Two hand levers on a test rig swing about one fixed axle. You are designing the axle.

It is held in two side plates, each 10 mm thick, 68.1 mm apart inside. Their 10 H7 bores are slit and clamp onto it; its ends should be flush with the plates' outer faces. Each lever arm runs on two PTFE-lined bushes of 10 mm nominal bore, about 10.02 mm once pressed in. In assembly the axle is pushed through from one side, picking up shims and arms in turn.

When both levers are forced against their lower stops, each loads the axle with 1.6 kN in the same direction. One load acts 6 mm from the left plate's inner face, the other 40 mm from it.

The levers swing some 90 degrees, by hand, about a hundred times a day, without grease. Five a year.

Bending settles the material. Taking the plates as simple supports, the two loads give about 30 N m at the inner one. On a 10 mm round that is about 305 MPa. Annealed 304 would take a set; 420 hardened to 50 HRC yields far above it. The hard, ground surface is also what a dry PTFE lining needs to last.

The axle is turned, hardened and then ground along its full length to 9.98 mm. That leaves about 0.04 mm of play in the bushes and still slides through the 10 H7 bores before they are clamped.

It has no shoulder, groove or flat. The clamps hold it, and a plain cylinder can be pushed through shims and arms from either side. Its length is 88.1 mm, flush with both plates. Chamfers of 0.8 mm at the ends lead it into the bushes without cutting their lining.

CAD program (FreeCAD, mm):

```python
"""Axle."""

import FreeCAD as App
import Part
from FreeCAD import Vector

LEVER_T, SPACER_T = 10, 12
ARM_T = 2 * LEVER_T + SPACER_T
BUSH_FLANGE_T, BUSH_SINK, ARM_PLAY = 1, 0.5, 0.03  # the flanges are let in by half; play at each shim
SIDE_SHIM_T = 0.5
ARM_SHIM_T = 1
ARM_SPAN = ARM_T + 2 * (BUSH_FLANGE_T - BUSH_SINK)
ARM_PITCH = ARM_SPAN + ARM_SHIM_T + ARM_PLAY
SIDE_GAP = ARM_PITCH + ARM_SPAN + 2 * (SIDE_SHIM_T + ARM_PLAY)
SIDE_T = 10
TOWER_W = SIDE_GAP + 2 * SIDE_T
AXLE_D, AXLE_PLAY, AXLE_CHAMFER = 10, 0.02, 0.8  # axle

axle = Part.makeCylinder((AXLE_D - AXLE_PLAY) / 2, TOWER_W)
rims = [e for e in axle.Edges if isinstance(e.Curve, Part.Circle)]
axle = axle.makeChamfer(AXLE_CHAMFER, rims)

result = axle
Part.show(result)
```
